Twelve diaphragm valves in a gas cabinet share one design of seat. Heights are from the floor of its pocket.

- Pocket: 8.00 diameter, 1.5 deep, with an undercut of 8.3 from 0.3 to 0.8.
- The closing face comes to rest at 2.1 and opens by 0.5.
- In eight valves a flat metal disc, 8 across, closes the seat, and gas may come up through a 4 mm hole in the floor. In four a flat-ended nozzle does, 6.5 outside and 4.6 bore.
- Closing force up to 250 N, with no gas pressure to relieve it.
- In the four, a lock-out screw turned by hand can press the shut nozzle down harder than that, by up to 0.18 mm, before its wing meets a stop.
- Gas at 10 bar can get under the seat and must not lift it, even after years.
- Silane and ammonia, high purity; no glue or grease. 5 to 40 °C.
- 3,600 a year.

A soft seat seals metal without lapping, and PCTFE creeps less than PTFE and suits clean gas. The seat is turned from rod in one chucking, so its ridge runs true to its rim.

The ridge is a flat from 5.1 to 5.9 diameter. That lies wholly under both closing faces, the nozzle's included. At 250 N its 6.9 mm² carry about 36 MPa, so it will bed in. Sloping flanks limit that: 0.1 mm of sinking widens the land from 0.4 to 0.7 mm and brings the stress down to about 20 MPa. A lock-out screw turned to its stop can sink a nozzle by 0.18 mm. The land is then about 0.95 mm wide, as wide as the nozzle's wall. Not all of that springs back, so the nozzle afterwards shuts a little lower.

The body is 8.06 across, a light press fit. Creep will relax that grip, while 10 bar underneath pushes up with some 38 N. So a barb of 8.25 springs into the pocket's undercut and holds by shape. A tapered foot leads it in. The 4 mm bore matches the hole below it in the eight valves that have one.

The part in OpenSCAD (millimetres):

```openscad
// Valve seat. Its barb springs into the pocket's undercut, so that the gas can't lift it once the plastic has crept.

$fn = 96;

SEAT_D = 8;
SEAT_BORE = 4;
SEAT_H = 2.1;
SEAT_POCKET = 1.5;
SEAT_RIDGE = 5.5;
BARB_D = 8.25;
BARB_ZS = [0.3, 0.8];

tight = SEAT_D + 0.06;

module seat() {
    rotate_extrude()
        polygon([
            // bore, flared at the top
            [(SEAT_RIDGE - 0.4) / 2, SEAT_H],
            [SEAT_BORE / 2, SEAT_H - 0.4],
            [SEAT_BORE / 2, 0],
            // barb
            [(tight - 0.4) / 2, 0],
            [BARB_D / 2, (BARB_ZS[0] + BARB_ZS[1]) / 2],
            [tight / 2, BARB_ZS[1]],
            // rim and ridge
            [tight / 2, SEAT_POCKET],
            [(SEAT_RIDGE + 0.4) / 2, SEAT_H]
        ]);
}

seat();
```
